A router has two add-on units for round work, and each stands on one of these. Datum: the bed's surface under the unit's middle; x across the work axis, y along it toward the work.

- Bed: T-slots for M6 bolts, with washers 12 mm across. Two usable slots lie 100 or 110 mm apart, and the unit must shift sideways for alignment.
- The unit's body has its foot at z 18. The foot covers x ±33, y ±30 and has M4 threads at x ±25.5, y ±23. Its screws must be out of the bed's way.
- Load: 150 N sideways at z 39.
- Room: on one unit a plate hangs down behind y −30, a chuck turns beyond y 40, and a motor begins at x 66.
- Chips and dust; 1,600 yearly.

The foot height fixes a thickness of 18 mm. Flat bar of 6061 needs only sawing and one milling set-up from below.

The hanging plate, chuck and motor leave room for 120 x 60 mm. Across that length 150 N at 39 mm tips the unit with 5.9 N m. A bolt 50 mm from the middle holds it down 110 mm from the far edge, with about 53 N.

Slots 6.6 mm wide run in from both ends and let a bolt stand as near as 40 mm to the middle. They take bolts at either spacing and leave room to shift. Even at the inner end, the washer clears the body's foot by 1 mm. Two slots at each end, at y ±15, let the bolts sit diagonally.

The M4 heads sink into counterbores 6.2 mm deep, clear of the bed.

The model, in CadQuery:

```python
"""Slotted base."""

import cadquery as cq

CLEAR = {3: 3.4, 4: 4.5, 5: 5.5, 6: 6.6}
SHOE_L, SHOE_W, SHOE_H, SHOE_SLOT, SHOE_SLOT_Y, SHOE_SLOT_END = 120, 60, 18, 6.6, 15, 40
BODY_BOLTS = [(u * 25.5, v * 23) for u in (-1, 1) for v in (-1, 1)]
SHOE_COUNTERBORE = 6.2

result = (
    cq.Workplane("XY")
    .box(SHOE_L, SHOE_W, SHOE_H, centered=(True, True, False))
    .faces("<Z")
    .workplane(origin=(0, 0, 0))
    .rarray(SHOE_L, 2 * SHOE_SLOT_Y, 2, 2)
    .slot2D(SHOE_L - 2 * SHOE_SLOT_END + SHOE_SLOT, SHOE_SLOT)  # for M6 bolts into the bed
    .cutThruAll()
    .faces("<Z")
    .workplane(origin=(0, 0, 0))
    .pushPoints(BODY_BOLTS)
    .cboreHole(CLEAR[4], 8, SHOE_COUNTERBORE)
)
```
